To set a robot's last axis to zero, a sprung gauge pin drops into a notch in the rim of the turning tool flange. Something must hold the gauge there, fixed to the body behind.

Heights are from the turning axis, lengths along it from the notch:
- Notched rim at height 111. The pin's tip must rest 2 mm above it.
- Gauge cartridge: M8 thread, 12 mm from its seat to the tip.
- Between notch and body lies a reducer flange, from 24 to 78, at height 107.
- The body offers a flat pad from 77 to 103, 20 mm wide, at height 115, with 12 mm of depth for threads.
- A probe presses with about 10 N. The gauge should move less than 0.02 mm.
- Slurry and hosing.
- Volume: 300 a year.

Pad and gauge seat settle the shape. The seat must be at 111 + 2 + 12 = 125 and the pad is at 115, so a straight bar 10 mm thick does it, with no bend or step. It clears the turning rim by 4 mm and the reducer flange by 8 mm.

The bar is 20 mm wide, like the pad, and 113 mm long. An M8 thread right through takes the cartridge. Two M6 screws hold the bar 85 and 97 mm from it; at 12 mm apart their heads just fit side by side on the short pad.

The screws alone don't place the gauge sideways. Each has 0.3 mm of play all round in its 6.6 mm hole, so with them alone the bar can swing by 0.6 ÷ 12 × 91 = 4.6 mm at the gauge, which is over 2° of the axis. Two 4 mm dowels therefore pin it, midway between the screws and 12 mm apart across the bar, where they clear the screw heads by 1.5 mm.

The flange is first set to a measured zero, and the bar shifted until the probe finds the bottom of the notch; only then are the screws tightened. The dowel holes, drilled 3.8 mm in the bar, are now drilled on into the pad and reamed to 4 H7 through both. The body's designer is asked to allow these two holes, 11 mm deep. The dowels, 4 m6 × 20, are glued into the pad and greased in the bar, where the reamer leaves bare steel.

Bar and body then stay a pair, and a knock can't swing the gauge. The dowels can have 0.008 mm of play in the bar, and may have been glued in at one side of it. A bar that has been off therefore comes back within 2 × 0.008 ÷ 12 × 91 = 0.12 mm, or 0.06° of the axis; for a finer zero the flange must be measured again.

Under 10 N the free 85 mm bends by 10 × 85³ ÷ (3 × 210,000 × 1,667) = 0.006 mm. Mild steel is therefore enough. Bright flat bar already has both faces true, so the piece is only sawn, drilled and tapped, then zinc plated.

The part in build123d (millimetres):

```python
"""A6 gauge holder. x runs from the gauge toward the body; z = 0 is the bar's underside, at height 115 from the turning axis."""

from collections import namedtuple
from build123d import *

Cut = namedtuple("Cut", "name face top floor radius core hollow lead", defaults=(((0, 0),), 0, 0))
Holes = namedtuple("Holes", "name face at spots d depth kind seat frames deep", defaults=("plain", None, (Pos(),), 0))
CENTRE = ((0, 0),)
PITCH = {3: 0.5, 4: 0.7, 5: 0.8, 6: 1, 8: 1.25, 10: 1.5, 12: 1.75, 16: 2, 20: 2.5, 33: 1.5}
CLEAR = {3: 3.4, 4: 4.5, 5: 5.5, 6: 6.6, 8: 9, 10: 11, 12: 13.5, 16: 17.5}
HOLDER, HOLDER_BOLTS = (20, 10), {"A4": (50, 63), "A6": (85, 97)}
HOLDER_WORK = {axis: [Holes("gauge hole", "+z", HOLDER[1], CENTRE, 8, HOLDER[1], "tap through"), Holes("bolts", "+z", HOLDER[1], [(x, 0) for x in row], CLEAR[6], HOLDER[1])]
               for axis, row in HOLDER_BOLTS.items()}
HOLDER_END = 8
# Drilled 3.8 in the bar, and reamed through bar and body together once the gauge is set; the two are then a pair.
HOLDER_DOWELS = Holes("dowel holes", "+z", HOLDER[1], [(sum(HOLDER_BOLTS["A6"]) / 2, y) for y in (-6, 6)], 4, HOLDER[1], "ream")


def plane(axis, at=0):
    """Square to an axis; its two coordinates are the other two axes, in order."""
    return {"x": Plane.YZ.offset(at), "y": Plane.XZ.offset(-at), "z": Plane.XY.offset(at)}[axis]


def spot(axis, at, uv=(0, 0)):
    return plane(axis, at).from_local_coords(tuple(uv))


def outward(face):
    return Vector(*(int(face[0] + "1") * (face[1] == axis) for axis in "xyz"))


def facing(face, at=0, uv=(0, 0), turn=0):
    """A place on a face, its z pointing the way that face looks."""
    return Plane(spot(face[1], at, uv), (0, 1, 0) if face[1] == "x" else (1, 0, 0), outward(face)).location * Rot(0, 0, turn)


def counterclockwise(points):
    area = sum(a[0] * b[1] - a[1] * b[0] for a, b in zip(points, [*points[1:], points[0]]))
    return list(points if area > 0 else points[::-1])


def rounded(on, core, radius):
    """A sketch of all that lies within radius of a point, a line or a polygon."""
    with BuildSketch(on) as sketch:
        if len(core) == 1:
            with Locations(core[0]):
                Circle(radius)
        elif len(core) == 2:
            SlotCenterPoint((Vector(core[0]) + Vector(core[1])) / 2, core[1], 2 * radius)
        else:
            Polygon(*counterclockwise(core), align=None)
            if radius:
                offset(amount=radius)
    return sketch.sketch


def prism(axis, a, b, core, radius=0, mode=Mode.ADD):
    extrude(rounded(plane(axis, min(a, b)), core, radius), abs(b - a), outward("+" + axis), mode=mode)


def block(x0, x1, y0, y1, z0, z1, mode=Mode.ADD):
    with Locations(((x0 + x1) / 2, (y0 + y1) / 2, (z0 + z1) / 2)):
        Box(abs(x1 - x0), abs(y1 - y0), abs(z1 - z0), mode=mode)


def revolved(profile):
    """The solid of an (r, z) profile about z."""
    with BuildPart() as solid:
        with BuildSketch(Plane.XZ):
            Polygon(*counterclockwise(profile), align=None)
        revolve(axis=Axis.Z)
    return solid.part


def drilled(holes):
    """Diameter and depth of the drill that opens these holes."""
    if holes.kind.startswith("tap"):
        return round(holes.d - PITCH[holes.d] + 0.01, 1), holes.deep or holes.depth + (2 * PITCH[holes.d] if holes.kind == "tap" else 0)
    return (holes.d - 0.2, holes.depth + 1) if holes.kind == "blind ream" else (holes.d, holes.depth)


def mouths(holes):
    return [frame * facing(holes.face, holes.at, uv) for frame in holes.frames for uv in holes.spots]


def removed(step):
    """The solids that a cut or a set of holes takes away."""
    if isinstance(step, Holes):
        (core, reach), (seat, sunk) = drilled(step), step.seat or (step.d, 0)
        profile = [(0, 0), (seat / 2, 0), *([(seat / 2, -sunk), (step.d / 2, -sunk)] if sunk else []), (step.d / 2, -step.depth)]
        if step.kind == "countersunk":
            del profile[2]
        hole = revolved(profile + ([(core / 2, -step.depth), (core / 2, -reach), (0, -reach - (0.3 if step.kind == "tap" else 0.18) * core)] if step.kind in ("tap", "blind ream") else [(0, -step.depth - 0.3 * core * (step.kind == "blind"))]))
        return [mouth * hole for mouth in mouths(step)]
    depth = abs(step.top - step.floor)
    if step.lead:
        return [facing(step.face, step.top, step.core[0]) * revolved([(0, 0), (step.radius + step.lead, 0), (step.radius, -step.lead), (step.radius, -depth), (0, -depth)])]
    with BuildPart() as room:
        prism(step.face[1], step.top, step.floor, step.core, step.radius)
        if step.hollow and len(step.core) == 1:
            prism(step.face[1], step.top, step.floor, step.core, step.hollow - 10, Mode.SUBTRACT)
    return [room.part]


def machine(work):
    """Takes a list's cuts, and then its holes, from the piece."""
    for kind in (Cut, Holes):
        solids = [solid for step in work if isinstance(step, kind) for solid in removed(step)]
        if solids:
            add(solids, mode=Mode.SUBTRACT)


axis = "A6"

with BuildPart() as part:
    block(-HOLDER_END, HOLDER_BOLTS[axis][-1] + HOLDER_END, -HOLDER[0] / 2, HOLDER[0] / 2, 0, HOLDER[1])
    machine([*HOLDER_WORK[axis], HOLDER_DOWELS])

result = part.part
```
